- Soundboard of a small four-string acoustic instrument. It turns the bridge's rocking into sound.
- Datum: tail end of the body, on the centre line; y runs to the neck.
- Half-outline of the rim, as corners (x, y, radius): (31, 0, 96), (136, 22, 92), (122, 144, 150), (78, 212, 65), (96, 261, 107), (107, 337, 63), (32, 349, 88). Edge strips take the outer 3 mm.
- Bridge: two 1.5 mm locating pins at x ±25, y 118.9.
- Decorative ring, 90 mm outside, 3.5 wide, 1 thick, centred at y 240.5 and set flush.
- Behind it, a 1 mm patch with a 75 mm hole. The air opening goes inside that.
- Three braces, 5 × 6 mm and 38 mm apart, run under the bridge.
- Strings pull the bridge toward the neck with 270 N, 10.4 mm above the surface.
- Indoors, 40 to 60 % humidity. 3,000 a year.

The top has to be light enough to move and still carry 270 N for years. Spruce is stiff for its weight, and two quartersawn, book-matched halves move least across the grain.

With the braces sharing the bridge's moment, 2 mm is enough. The tightest section is beside the soundhole, where about 95 mm of width remains: 270 / (95 × 2) ≈ 1.4 MPa.

The hole is 73 mm, so the patch's 75 mm opening stays hidden 1 mm behind its edge. The ring's channel is 1 mm deep, half the thickness, with 0.15 mm beside the ring for glue; the patch restores what it removes. The pin holes are 1.55 mm, an easy fit for pins that only stop the bridge sliding on wet glue.

The plate is routed flat. Its outline stays oversize until the body is closed and is then cut to 3 mm inside the rim, so small errors in the sides don't show.

The part in OpenSCAD (millimetres):

```openscad
// Top.

$fn = 360;
eps = 0.01;

BODY_L = 349;
OUTLINE = [[31, 0, 96], [136, 22, 92], [122, 144, 150], [78, 212, 65], [96, 261, 107], [107, 337, 63], [32, BODY_L, 88]];
PLATE_T = 2;
VENEER_T = 1;  // rosette, patch and bridge plate
BINDING_T = 1.5;
PURFLING_T = 1.5;
HOLE_Y = 240.5;
HOLE_D = 73;
ROSETTE_D = 90;
ROSETTE_W = 3.5;
ROSETTE_GLUE = 0.15;
PIN_HOLE_D = 1.55;
SCALE = 511;
BODY_FRET = 14;
NUT_Y = SCALE * (1 - pow(2, -BODY_FRET / 12));
COMPENSATION = 2.5;
SADDLE_Y = 7;
BRIDGE_Y = BODY_L + NUT_Y - SCALE - COMPENSATION - SADDLE_Y;
BRIDGE_PIN_X = 25;  // under the saddle
BRIDGE_PINS = [for (way = [-1, 1]) [way * BRIDGE_PIN_X, BRIDGE_Y + SADDLE_Y]];

function left_normal(v) = [-v.y, v.x] / norm(v);
function turned(v, a) = [v.x * cos(a) - v.y * sin(a), v.x * sin(a) + v.y * cos(a)];

// The right half of the body's outline, so far inside it, from the tail to the neck.
function rim(inset) =
    let (
        corners = [[0, 0], for (p = OUTLINE) [p.x, p.y], [0, BODY_L]],
        inward = [for (i = [0 : len(corners) - 2]) left_normal(corners[i + 1] - corners[i])]
    )
    [
        for (i = [0 : len(OUTLINE) - 1])
            let (
                m = inward[i],
                n = inward[i + 1],
                turn = cross(m, n),
                side = sign(turn),
                moved = corners[i + 1] + (m + n) * (inset / (1 + m * n)),
                radius = OUTLINE[i][2] - inset * side,
                setback = radius * abs(turn) / (1 + m * n),  // from the corner to the arc's ends
                start = moved - [m.y, -m.x] * setback,
                centre = start + m * radius * side,
                angle = atan2(turn, m * n),
                steps = ceil(abs(angle) * $fn / 360)
            )
            for (k = [0 : steps])
                centre - turned(m, angle * k / steps) * radius * side
    ];

// As it is once the ledge for purfling and binding is routed round the closed body.
module plate() {
    half = rim(BINDING_T + PURFLING_T);
    translate([0, 0, -PLATE_T])
        linear_extrude(PLATE_T)
            polygon(concat(half, [for (i = [len(half) - 1 : -1 : 0]) [-half[i].x, half[i].y]]));
}

module rosette_channel() {
    translate([0, HOLE_Y, -VENEER_T])
        linear_extrude(VENEER_T + eps)
            difference() {
                circle(r = ROSETTE_D / 2 + ROSETTE_GLUE);
                circle(r = ROSETTE_D / 2 - ROSETTE_W - ROSETTE_GLUE);
            }
}

module sound_hole() {
    translate([0, HOLE_Y, 0])
        cylinder(h = PLATE_T * 4, d = HOLE_D, center = true);
}

module pin_holes() {
    for (p = BRIDGE_PINS)
        translate(p)
            cylinder(h = PLATE_T * 4, d = PIN_HOLE_D, center = true);
}

// two quartersawn, book-matched halves drawn as one
module top() {
    difference() {
        plate();
        rosette_channel();
        sound_hole();
        pin_holes();
    }
}

top();
```
